A small servo is closed on top, and held in its mount, by this cover; gears fill its inside up to z 9.5. From the centre of the joint below, z up: a 38.7×18.2 mm lip rises 0.8 mm; 2 mm screws reach z 7.2 at x ±17.9, y ±7.6; a 10×2.5 mm ball bearing stands on z 9.5 at x −9.7, round a 6 mm shaft, under up to 260 N; 5.5×1.7 mm pin bushes start at z 9.05, x 1.9, and z 9.5, x 11.25, under up to 265 N; a 2 mm stop pin, 6.45 mm from the shaft and ending at z 8.4, halts 100° either side of −x with 190 N. The mount's posts stand 41 mm apart with M4 screws on 49×10 mm, the arm turns above z 13.5, a 10.4×16.4 mm label needs a flat, and 30,000 are made yearly.

The bearing and both bushes must line up with the shafts below, so their seats and the rim that fits the lip belong in one piece. I mould it in PA6-GF30, stiff enough for 265 N / (5.5 × 1.6 mm) = 30 MPa under a bush.

The roof is mostly 1.1 to 1.6 mm thick, with bosses only where seats need depth. The bearing's pocket is 9.98 mm for a light press and leaves 0.15 mm above the ring. A boss round the shaft reaches z 13.1, below the arm. Corner posts have 1.7 mm pilots in which the 2 mm screws form their thread. Two stop blocks hang down to z 6.9 and hold the last 1.5 mm of the stop pin; 1.5 mm cores keep them from sinking.

The ears are 2.5 mm thick, with a rib on each root. Their 4.5 mm holes open to the ends through 2.5 mm slots. A raised rear panel holds a label seat for 10.4 × 16.4 mm.

CAD program (CadQuery, mm):

```python
"""Top cover."""

import cadquery as cq
from math import radians, tan

LENGTH, WIDTH = 40.7, 20
DRAFT, SHUT_DRAFT = 0.5, 3
SLOPE, SHUT_SLOPE = tan(radians(DRAFT)), tan(radians(SHUT_DRAFT))
CORNER_R, EDGE_R, FINE_EDGE, LEAD_IN = 0.4, 0.2, 0.1, 0.3
SCREW_X, SCREW_Y = 17.9, 7.6
SCREW_D = 2
SCREW_PILOT = 1.7
POST_R = 1.9
OUTPUT_X = -9.7
CENTRE_X = OUTPUT_X + 11.6
FAR_X = CENTRE_X + 9.35
THRUST_GAP = 0.05  # the gears on each pin have four times this as end play
GEAR_GAP = 0.45  # between the faces of gears that pass over each other; end play and tilt take 0.3 of it at most
WHEEL_1_Z = 0.55
WHEEL_1_H = 0.8
WHEEL_2_Z = WHEEL_1_Z + WHEEL_1_H + GEAR_GAP
PINION_1_Z, PINION_1_H = 0.45, 2.8
PINION_2_Z, PINION_2_H = 5.1, 4.3
PINION_3_Z, PINION_3_H = PINION_1_Z + PINION_1_H + THRUST_GAP, 5.65
OUTPUT_Z = WHEEL_2_Z
COLLAR_TOP = 7.7
STOP_PIN_D = 2
STOP_PIN_R = 6.45
STOP_ANGLE = 100
BEARING_D = 10
BEARING_H = 2.5
RELIEF_D, RELIEF = 8.6, 0.2  # keeps a shoulder off the other ring
END_PLAY, BEARING_PRESS = 0.15, 0.02
LIP_L = 38.7
LIP_W = 18.2
LIP_H = 0.8
LIP_PLAY = 0.05
STOP_T = 3
STOP_START = 5.3
CRADLE = 0.4
SHOULDER, PANEL, FAR_EAVE, ROOF_MID = 11.6, 12.1, 8.7, (9, 10.5)
BROW_Z, BROW_MID, BROW_X = 8.1, (-19.9, 10), -19.2
PANEL_X, PANEL_W, GROOVE_W = -18.6, 18, 1.5
WAVE = [(2, 9.2), (1.6, 7), (0.6, 4.3), (1.2, 1.9), (1.8, 0)]  # half the front edge of the rear panel
PLATEAU_W, PLATEAU_DRAFT = 17.4, 6
NOSE_X, NOSE = -15, [(29.9, PANEL), (32, 10.8), (34, 8.6)]  # an arc, swept about an upright axis
BOSS_FOOT_D, FOOT_SLOPE, BOSS_NECK_D, BOSS_NECK, BOSS_D, BOSS_TOP, SHAFT_HOLE = 13.6, 0.1, 10.8, 12.8, 10.1, 13.1, 6.3
EAR_SPAN, EAR_Z, EAR_T, EAR_CORNER, EAR_BLEND = 54.6, 2.3, 2.5, 0.6, 0.4
EAR_HOLE, EAR_PITCH_X, EAR_PITCH_Y, EAR_SLOT = 4.5, 49, 10, 2.5  # standard-size servo mounting pattern
EAR_RIB_X, EAR_RIB_W, EAR_RIB_H, EAR_RIB_R = 24.2, 1.5, 0.7, 0.4
LABEL_X, LABEL_L, LABEL_W, LABEL_T, LABEL_R = 8, 10.4, 16.4, 0.1, 0.6
CEILING, ROOF_T, VAULT_W, POST_GAP, PILOT_TOP = 10.5, 1.1, 15.6, 0.1, 7.9
SEAT_Z, SEAT_D, BUSH_BOSS_D, COVER_STOP_Z = 9.5, 12.4, 7.6, 6.9
STOP_CORE_X, STOP_CORE_Y, STOP_CORE_D = OUTPUT_X + 3.8, 8.1, 1.5
BUSH_D, BUSH_H, BUSH_PRESS, BUSH_PROUD = 5.5, 1.7, 0.06, 0.1
BUSH_SEAT_D = BUSH_D - BUSH_PRESS
COVER_BUSHES = [(CENTRE_X, PINION_3_Z + PINION_3_H + 2 * THRUST_GAP), (FAR_X, PINION_2_Z + PINION_2_H + 2 * THRUST_GAP)]  # x and thrust face
SIDES = (-1, 1)
CORNERS = [(i * SCREW_X, j * SCREW_Y) for i in SIDES for j in SIDES]


def level(z):
    return cq.Workplane("XY", origin=(0, 0, z))


def bar(plane, points, reach):
    """A closed polygon on that plane, extruded by reach to either side."""
    return cq.Workplane(plane).workplane(offset=-reach).polyline(points).close().extrude(2 * reach)


def round_body(points, x):
    """A round body from (radius, height) points, whose axis stands at x."""
    return cq.Workplane("XZ", origin=(x, 0, 0)).polyline(points).close().revolve(360, (0, 0), (0, 1))


def discs(z, d, places):
    return level(z).pushPoints(places).circle(d / 2)


def panel(z, length, width, r, x=0):
    sketch = cq.Sketch().push([(x, 0)]).rect(length, width)
    if r:
        sketch = sketch.reset().vertices().fillet(r)
    return level(z).placeSketch(sketch)


def flared(z, height, section):
    """A block that widens upward by the draft; section draws its outline, grown by a given amount."""
    top = section(height * SLOPE).moved(cq.Location((0, 0, height)))
    return level(z).placeSketch(section(0), top).loft()


def corner_block(z, height, place, r, size=8):
    """A block that fills a corner."""

    def section(grow):
        side = size + 2 * grow
        return cq.Sketch().push([place]).rect(side, side).reset().vertices().fillet(r + grow)

    return flared(z, height, section)


def stop_block(z, height, side, start, reach, thickness):
    """A block beside the output shaft, with a cradle that the stop pin meets at the end of its way."""

    def section(grow):
        return (
            cq.Sketch()
            .push([((start + reach) / 2, -side * (STOP_PIN_D + thickness - CRADLE) / 2)])
            .rect(reach - start + 2 * grow, thickness + CRADLE + 2 * grow)
            .reset()
            .push([(STOP_PIN_R, side * FINE_EDGE)])
            .circle(STOP_PIN_D / 2 + FINE_EDGE - grow, mode="s")
        )

    block = flared(z, height, section)
    return block.rotate((0, 0, 0), (0, 0, 1), 180 - side * STOP_ANGLE).translate((OUTPUT_X, 0, 0))


def bush_seat(x, face):
    """The seat of a bush whose thrust face lies at that height."""
    r, mouth, floor = BUSH_SEAT_D / 2, face + BUSH_PROUD, face + BUSH_H
    return round_body([(0, mouth), (r + FINE_EDGE, mouth), (r, mouth + FINE_EDGE), (r, floor), (0, floor)], x)


def wave_panel(z, shift, to_x, width):
    """A roof panel between the wavy groove and to_x."""
    edge = [(x + shift, -y) for x, y in WAVE] + [(x + shift, y) for x, y in WAVE[-2::-1]]
    border = cq.Workplane("XY").spline(edge).lineTo(to_x, edge[-1][1]).lineTo(to_x, edge[0][1]).close().val()
    return level(z).placeSketch(cq.Sketch().face(border).rect(2 * LENGTH, width, mode="i"))


def roof_body(wall, foot):
    """The top cover's body by its side view, set in by wall."""
    end = LENGTH / 2
    brow = [(-end + BROW_Z * SLOPE + wall, BROW_Z), (BROW_MID[0] + wall, BROW_MID[1] - wall / 2), (BROW_X + wall, SHOULDER - wall)]
    fall = [(0, SHOULDER - wall), (ROOF_MID[0], ROOF_MID[1] - wall), (end, FAR_EAVE - wall)]
    return (
        cq.Workplane("XZ", origin=(0, WIDTH, 0))
        .moveTo(*brow[0])
        .threePointArc(brow[1], brow[2])
        .lineTo(*fall[0])
        .threePointArc(fall[1], fall[2])
        .lineTo(end + 1, foot)
        .lineTo(-end - 1, foot)
        .lineTo(-end - 1, BROW_Z)
        .close()
        .extrude(2 * WIDTH)
    )


def nose_body(wall):
    """The rounded nose of the rear panel, set in by wall."""
    arc = [(r - wall, min(z - wall, CEILING if wall else PANEL)) for r, z in NOSE]
    return (
        cq.Workplane(cq.Plane(origin=(NOSE_X, 0, 0), xDir=(-1, 0, 0), normal=(0, 1, 0)))
        .moveTo(0, arc[2][1])
        .lineTo(*arc[2])
        .threePointArc(arc[1], arc[0])
        .lineTo(0, arc[0][1])
        .close()
        .revolve(360, (0, 0), (0, 1))
    )


def top_cover_outside():
    end, ear_top = LENGTH / 2, EAR_Z + EAR_T

    body = panel(0, LENGTH, WIDTH, CORNER_R).extrude(PANEL, taper=DRAFT).intersect(roof_body(0, ear_top - 1))
    roof = body.faces().filter(lambda face: face.normalAt().z > 0.9)
    body = roof.edges().filter(lambda edge: (edge.Center() - cq.Vector(0, 0, SHOULDER)).Length > 1).fillet(EDGE_R)

    foot = NOSE[-1][1]
    flare = (PANEL - foot) * tan(radians(PLATEAU_DRAFT))
    sides = [(-PLATEAU_W / 2 - flare, foot), (PLATEAU_W / 2 + flare, foot), (PLATEAU_W / 2, PANEL), (-PLATEAU_W / 2, PANEL)]
    plateau = (
        wave_panel(foot, 0, end, WIDTH)
        .extrude(PANEL - foot)
        .intersect(bar("YZ", sides, LENGTH))
        .intersect(nose_body(0))
        .faces(">Z")
        .edges()
        .fillet(EDGE_R)
    )

    front = (
        wave_panel(SHOULDER, -GROOVE_W, PANEL_X, PANEL_W)
        .extrude(PANEL - SHOULDER)
        .edges("|Z")
        .fillet(CORNER_R)
        .faces(">Z")
        .edges()
        .fillet(EDGE_R)
    )

    ribs = (
        level(ear_top)
        .pushPoints([(side * (EAR_RIB_X + end - 1) / 2, 0) for side in SIDES])
        .slot2D(EAR_RIB_X - end + 1, EAR_RIB_W)
        .extrude(EAR_RIB_H)
        .faces(">Z")
        .edges()
        .fillet(EAR_RIB_R)
    )

    # Ears and the skirt under them
    ears = cq.Sketch().rect(EAR_SPAN, WIDTH).vertices().chamfer(EAR_CORNER)
    cover = level(0).placeSketch(ears).extrude(ear_top, taper=DRAFT).faces(">Z").edges().fillet(EDGE_R)
    under = [(end - EAR_Z * SHUT_SLOPE, 0), (end, EAR_Z), (EAR_SPAN, EAR_Z), (EAR_SPAN, 0)]
    for side in SIDES:
        cover = cover.cut(bar("XZ", [(side * x, z) for x, z in under], WIDTH))
    cover = cover.union(body)

    # The ears' root blends and ribs
    root = end - ear_top * SLOPE
    blends = (
        cq.Sketch()
        .push([(0, ear_top + EAR_BLEND / 2)])
        .rect(2 * (root + EAR_BLEND), EAR_BLEND)
        .reset()
        .push([(side * (root + EAR_BLEND), ear_top + EAR_BLEND) for side in SIDES])
        .circle(EAR_BLEND, mode="s")
    )
    reach = WIDTH / 2 - CORNER_R - FINE_EDGE
    cover = cover.union(cq.Workplane("XZ", origin=(0, reach, 0)).placeSketch(blends).extrude(2 * reach))
    cover = cover.union(ribs)

    # Slotted mounting holes
    holes = level(EAR_Z).rarray(EAR_PITCH_X, EAR_PITCH_Y, 2, 2).circle(EAR_HOLE / 2).extrude(EAR_T)
    slots = level(EAR_Z).rarray(EAR_SPAN, EAR_PITCH_Y, 2, 2).rect(EAR_SPAN - EAR_PITCH_X, EAR_SLOT).extrude(EAR_T)
    cover = cover.cut(holes.union(slots))

    # Roof panels, output boss and label seat
    cover = cover.union(front).union(plateau)
    cover = cover.union(panel(SHOULDER, BUSH_BOSS_D, PLATEAU_W, 0, CENTRE_X).extrude(-ROOF_T))  # the groove's floor is level over the centre bush
    sweep = cq.Edge.makeTangentArc(
        cq.Vector(BOSS_FOOT_D / 2, PANEL, 0), cq.Vector(-1, FOOT_SLOPE, 0), cq.Vector(BOSS_NECK_D / 2, BOSS_NECK, 0)
    )
    middle = sweep.positionAt(0.5)
    boss = (
        cq.Workplane("XZ", origin=(OUTPUT_X, 0, 0))
        .moveTo(BOSS_FOOT_D / 2, PANEL)
        .threePointArc((middle.x, middle.y), (BOSS_NECK_D / 2, BOSS_NECK))
        .lineTo(BOSS_D / 2, BOSS_NECK)
        .lineTo(BOSS_D / 2, BOSS_TOP)
        .lineTo(0, BOSS_TOP)
        .lineTo(0, PANEL)
        .close()
        .revolve(360, (0, 0), (0, 1))
    )
    cover = cover.union(boss)
    return cover.cut(panel(PANEL, LABEL_L + EDGE_R, LABEL_W + EDGE_R, LABEL_R, LABEL_X).extrude(-LABEL_T))


def make_top_cover():
    vault = nose_body(ROOF_T).intersect(panel(0, LENGTH, VAULT_W, 0, LENGTH / 2).extrude(PANEL, taper=DRAFT))
    room = (
        roof_body(ROOF_T, -1)
        .union(vault)
        .intersect(panel(0, LIP_L + 2 * LIP_PLAY, LIP_W + 2 * LIP_PLAY, CORNER_R).extrude(PANEL, taper=DRAFT))
    )

    # Screw posts, bearing seat, bush bosses and stop blocks
    post_z, size = LIP_H + POST_GAP, 8
    for i in SIDES:
        for j in SIDES:
            place = (i * (SCREW_X - POST_R + size / 2), j * (SCREW_Y - POST_R + size / 2))
            room = room.cut(corner_block(post_z, PANEL, place, POST_R, size))
    room = room.cut(discs(SEAT_Z, SEAT_D, [(OUTPUT_X, 0)]).extrude(PANEL - SEAT_Z))
    for x, z in COVER_BUSHES:
        room = room.cut(discs(z + BUSH_PROUD, BUSH_BOSS_D, [(x, 0)]).extrude(PANEL - z))
    for side in SIDES:
        room = room.cut(stop_block(COVER_STOP_Z, PANEL - COVER_STOP_Z, side, STOP_START + EDGE_R, WIDTH / 2 + 1, STOP_T))

    cover = top_cover_outside().cut(room)

    # Bearing pocket and shaft hole
    r, top = (BEARING_D - BEARING_PRESS) / 2, OUTPUT_Z + COLLAR_TOP + BEARING_H + END_PLAY
    pocket = [(0, SEAT_Z), (r + LEAD_IN, SEAT_Z), (r, SEAT_Z + LEAD_IN), (r, top), (RELIEF_D / 2, top), (RELIEF_D / 2, top + RELIEF), (SHAFT_HOLE / 2, top + RELIEF), (SHAFT_HOLE / 2, BOSS_TOP), (0, BOSS_TOP)]
    cover = cover.cut(round_body(pocket, OUTPUT_X))

    # Bush seats and screw pilots
    for x, z in COVER_BUSHES:
        cover = cover.cut(bush_seat(x, z))
    post_ends = cq.Workplane(cq.Plane(origin=(0, 0, post_z), xDir=(1, 0, 0), normal=(0, 0, -1)))
    cover = cover.copyWorkplane(post_ends).pushPoints(CORNERS).cskHole(SCREW_PILOT, SCREW_D, 60, PILOT_TOP - post_z)

    # The stop blocks are cored, and so are the tall posts beyond the screws
    stop_cores = discs(COVER_STOP_Z, STOP_CORE_D, [(STOP_CORE_X, side * STOP_CORE_Y) for side in SIDES])
    cover = cover.cut(stop_cores.extrude(CEILING - COVER_STOP_Z, taper=DRAFT))
    post_cores = discs(PILOT_TOP, SCREW_PILOT, [(-SCREW_X, side * SCREW_Y) for side in SIDES])
    return cover.cut(post_cores.extrude(CEILING - PILOT_TOP, taper=SHUT_DRAFT))


result = make_top_cover()
```
